Please design the standing part of a drone's outrunner motor. It carries the stator and both bearings; half the motors hang upside down.

Heights are from the mounting face, which lies on a flat plate and is held by four M5 screws from below on a 56 mm circle. The plate gets the same slots for air and leads as your part.
- Stator: bore 76 mm, from 10 to 45 mm, bonded. Its windings reach down to 5.5 mm outside a radius of 41 mm, and three leads leave downward at 44 mm.
- Lower bearing: 6902 (15 × 28 × 7), from 3.4 mm, on a wave washer 1.4 mm high.
- Upper bearing: 6002 (15 × 32 × 9), from 29 mm. It takes the thrust both ways, about 295 N.
- The spinning bell's hub begins at 45.5 mm.

Peak torque is 18 N m. The bell pumps cooling air, which must get through. There is spray about. We make 320 a year.

Two bearings and a stator must share one axis, so all three seats are turned in one chucking from 6061 bar; the windows are milled afterwards.

The 6002 is pressed into a 31.98 mm seat between a shoulder and a circlip, which holds the rotor whichever way up it hangs. The 6902's seat is 28.02 mm, so that bearing slides and the wave washer can preload it.

The stator sits on a shoulder at 10 mm and is bonded over 27 mm: 18,000 / (π × 76 × 27 × 38) = 0.07 MPa of shear. The flange is 4 mm thick and clears the windings by 1.5 mm. Eight slots in it pass air and leads.

Four windows lighten the middle. Up to 17 mm they leave 10 mm webs, with 3.1 mm of metal beside each M5 thread. Above the threads the webs thin to 3 mm ribs.

The part in CadQuery (millimetres):

```python
"""Motor base."""

import math
import cadquery as cq

PITCH = {3: 0.5, 4: 0.7, 5: 0.8, 6: 1.0, 8: 1.25}
STATOR_BORE = 76
STATOR_Z = (10, 45)
BEARING_D = 32
BEARING_W = 9
BEARING_Z = 29
FLOATING_SEAT = 28.02
WAVE_Z = 2
TIGHT = 0.02  # what a seat is under the bearing or pin that is pressed into it
SEAT_D, BASE_BORE = BEARING_D - TIGHT, 28.5
BASE_D, BASE_FLANGE, BASE_TOP, BASE_SHOULDER, BASE_HUB = 112, 4, 42.5, 39, 18.8
CIRCLIP_Z, CIRCLIP_SLOT = BEARING_Z + BEARING_W, 1.3
MOTOR_PCD = 56
BASE_WINDOW = (27.5, 17, 31)
BASE_VENT = (45, 11, 24)
BASE_POCKET, BASE_POCKET_Z = (*BASE_WINDOW[:2], 47), 17  # above the threads the spokes thin to ribs
BASE_OUTSIDE = [(BASE_D / 2 - 0.5, 0), (BASE_D / 2, 0.5), (BASE_D / 2, BASE_FLANGE), (BASE_SHOULDER, BASE_FLANGE), (BASE_SHOULDER, STATOR_Z[0]), (STATOR_BORE / 2 - 0.03, STATOR_Z[0]), (STATOR_BORE / 2 - 0.03, CIRCLIP_Z - 1), (STATOR_BORE / 2 - 1, CIRCLIP_Z), (BASE_HUB, CIRCLIP_Z), (BASE_HUB, BASE_TOP)]
BASE_INSIDE = [(11.5, 0), (11.5, WAVE_Z), (FLOATING_SEAT / 2, WAVE_Z), (FLOATING_SEAT / 2, 11), (BASE_BORE / 2, 12), (BASE_BORE / 2, BEARING_Z), (SEAT_D / 2, BEARING_Z), (SEAT_D / 2, BASE_TOP - 0.5), (SEAT_D / 2 + 0.5, BASE_TOP)]
QUARTERS = [(1, 1), (-1, 1), (-1, -1), (1, -1)]


def sin(degrees):
    return math.sin(math.radians(degrees))


def cos(degrees):
    return math.cos(math.radians(degrees))


def drilled(points, d, depth):
    """Holes up from the underside at the points."""
    return cq.Workplane("XY").pushPoints(points).circle(d / 2).extrude(depth)


def core_depth(m, depth):
    return depth + 3 * PITCH[m]


def tapped(points, m, depth):
    """Blind threads up from the underside at the points, with their drilled run-out."""
    return drilled(points, m, depth).union(drilled(points, m - PITCH[m], core_depth(m, depth)))


def kidneys(radius, width, degrees, count, z, height):
    """Curved slots round the origin."""
    inner, outer = radius - width / 2, radius + width / 2
    c, s = cos(degrees / 2), sin(degrees / 2)
    slot = (
        cq.Workplane("XY", origin=(0, 0, z))
        .moveTo(outer * c, -outer * s)
        .threePointArc((outer, 0), (outer * c, outer * s))
        .tangentArcPoint((inner * c, inner * s), relative=False)
        .threePointArc((inner, 0), (inner * c, -inner * s))
        .tangentArcPoint((outer * c, -outer * s), relative=False)
        .close()
        .extrude(height)
    )
    slots = slot
    for k in range(1, count):
        slots = slots.union(slot.rotate((0, 0, 0), (0, 0, 1), k * 360 / count))
    return slots


def groove(root_d, outer_d, z, width):
    return cq.Workplane("XY", origin=(0, 0, z)).circle(outer_d / 2).circle(root_d / 2).extrude(width)


MOTOR_SCREWS = [(a * MOTOR_PCD / 2 * cos(45), b * MOTOR_PCD / 2 * sin(45)) for a, b in QUARTERS]
MOTOR_THREAD = 12
CIRCLIP_GROOVE = 33.7  # groove diameter

base = (
    cq.Workplane("XZ")
    .polyline(BASE_OUTSIDE + BASE_INSIDE[::-1])
    .close()
    .revolve(360, (0, 0, 0), (0, 1, 0))
    .cut(groove(BEARING_D - 1, CIRCLIP_GROOVE, CIRCLIP_Z, CIRCLIP_SLOT))
    .cut(kidneys(*BASE_WINDOW, 4, 0, BASE_POCKET_Z))
    .cut(kidneys(*BASE_POCKET, 4, BASE_POCKET_Z, BASE_TOP - BASE_POCKET_Z))
    .cut(kidneys(*BASE_VENT, 8, 0, BASE_FLANGE))
    .cut(tapped(MOTOR_SCREWS, 5, MOTOR_THREAD))
)

result = base
```
